- Keeps the inner rings of two ball bearings apart inside a track wheel.
- The bearings are 20 × 47 × 14 mm; their inner rings are about 28.6 mm across at the face.
- The outer rings rest on shoulders in the hub, 18 mm apart.
- It surrounds a fixed 20 mm axle, inside a hub bore of 41 mm that turns.
- End bolts clamp the inner rings and this part with about 40 kN. None of that may reach the balls.
- Needed: 6,000 a year. Sealed from mud by the bearings.

Length is what matters here. If the spacer were shorter than the 18 mm between the hub's shoulders, the bolts would squeeze the inner rings together and load the balls. I make it 18.1 mm, so it stays longer than that gap even when the bolts compress it.

Standard 3/4 inch steel pipe, 26.9 mm outside, suits the radial sizes. It must have the heavy 3.2 mm wall: the usual 2.6 mm leaves a bore of 21.7 mm, already too wide. It stays inside the 28.6 mm face of the inner ring, so it cannot touch the seals. Its own bore, 20.5 mm, is not accurate, so it is bored to 21 mm to slide over the axle.

The remaining ring has 222 mm², and 188 mm² at its chamfered end. There it bears 40 kN at 213 MPa, just within the 235 MPa yield of mild steel S235. Common threaded pipe of S195T yields at 195 MPa and won't do, so the pipe is ordered in a grade with 235 MPa. Facing, boring and parting are done in one chucking, which keeps one end square to the bore. A 0.5 mm chamfer at one end leads it over the axle.

The part in FreeCAD (millimetres):

```python
"""Bearing spacer."""

import FreeCAD as App
import Part
from FreeCAD import Vector

HUB_L = 46
BEARING_W = 14
INNER_SPAN = HUB_L + 0.1
SPACER_D = 26.9
SPACER_BORE = 21
BETWEEN_L = INNER_SPAN - 2 * BEARING_W

length = BETWEEN_L

r, bore = SPACER_D / 2, SPACER_BORE / 2
spacer = Part.makeCylinder(r, length)
spacer = spacer.cut(Part.makeCylinder(bore, length))
spacer = spacer.cut(Part.makeCone(bore, bore + 0.5, 0.5, Vector(0, 0, length - 0.5)))

result = spacer
Part.show(result)
```
